- Dark frame in a drone's nose, on the right. It holds a camera behind a tinted pane and lets in cooling air.
- Datum, in the plane of the nose face: the centre line and the window's upper edge. Depth counts inward.
- Seat in the hull: 3 mm deep, corners at (69, 0), (149, 0), (159, -73) and (81, -73), with 0.15 mm of play and a 2.5 mm ledge behind.
- Pane: 1.5 mm thick, corners (93, -8), (143, -8), (147, -38), (99, -38); flush outside.
- Camera at (120, -22), looking straight out. Its 14 mm barrel stands 6.5 mm out of a 30 × 18 mm flange, which has two holes for 2.2 mm screws, 23 mm apart.
- The barrel must not touch the pane.
- Air inlet: at least 600 mm², below the pane.
- Spray and sun; 50 a year.

A slanted frame with a pane seat, a camera mount and slots is one print in PA12; at 50 a year a mould would not pay. Black paint hides the camera.

The frame is 2.9 mm thick, so it ends flush in its 3 mm seat over a thin layer of adhesive.

The pane lies in a pocket 1.6 mm deep. Behind it a solid block of 30 × 20 mm rises to a depth of 9 mm and carries the camera's flange. The barrel's tip then stands 9 - 6.5 = 2.5 mm deep, 1 mm behind the pane. The bore is 14.6 mm, and two 1.7 mm pilots take the screws.

Below the pane are four slots, each 2.4 mm high and about 70 mm long: 4 × 2.4 × 70 = 670 mm² of inlet. They stop 4 mm from the frame's edge, which keeps them clear of the 2.5 mm ledge, and leave bars of 3.6 mm between them.

The part in FreeCAD (millimetres):

```python
"""Right window."""

import FreeCAD as App
import Part
from FreeCAD import Vector

PILOT_22 = 1.7
BOND = 0.1
WINDOW = [(81, -73), (159, -73), (149, 0), (69, 0)]  # on the nose face, from the windows' upper edge
WINDOW_T = 3
PANE, PANE_T, CAMERA_AT = [(99, -38), (147, -38), (143, -8), (93, -8)], 1.5, (120, -22)
LOUVRES, LOUVRE_W = (-47, -53, -59, -65), 2.4
EYE_D = 14
EYE_SCREWS = 23
EYE_SEAT = 9


def inset(points, by):
    """An anticlockwise polygon with every side moved inward."""
    out = []
    for a, b, c in zip(points[-1:] + points, points, points[1:] + points[:1]):
        u = (Vector(*b) - Vector(*a)).normalize()
        v = (Vector(*c) - Vector(*b)).normalize()
        k = by / (1 + u.dot(v))
        out.append((b[0] - (u.y + v.y) * k, b[1] + (u.x + v.x) * k))
    return out


def prism(points, z0, z1, radius=0):
    corners = [Vector(x, y, z0) for x, y in points]
    solid = Part.Face(Part.makePolygon(corners + corners[:1])).extrude(Vector(0, 0, z1 - z0))
    if radius:
        upright = [e for e in solid.Edges if e.BoundBox.ZLength > (z1 - z0) / 2]
        solid = solid.makeFillet(radius, upright)
    return solid


def block(x0, x1, y0, y1, z0, z1):
    return Part.makeBox(x1 - x0, y1 - y0, z1 - z0, Vector(x0, y0, z0))


def rod(d, start, way, length):
    return Part.makeCylinder(d / 2, length, Vector(*start), Vector(*way))


def make_right_window():
    x, y = CAMERA_AT
    # z runs into the hull
    window = prism(WINDOW, 0, WINDOW_T - BOND, radius=1)
    window = window.fuse(block(x - 15, x + 15, y - 10, y + 10, 1, EYE_SEAT)).removeSplitter()  # the camera's seat
    window = window.cut(prism(inset(PANE, -0.15), 0, PANE_T + BOND, radius=1))
    window = window.cut(rod(EYE_D + 0.6, (x, y, 0), (0, 0, 1), EYE_SEAT))
    for s in (1, -1):
        window = window.cut(rod(PILOT_22, (x + s * EYE_SCREWS / 2, y, EYE_SEAT), (0, 0, -1), 6))
    for h in LOUVRES:
        slot = block(0, 200, h - LOUVRE_W / 2, h + LOUVRE_W / 2, -1, 5)
        window = window.cut(prism(inset(WINDOW, 4), -1, 5).common(slot))
    return window.removeSplitter()


result = make_right_window()
Part.show(result)
```
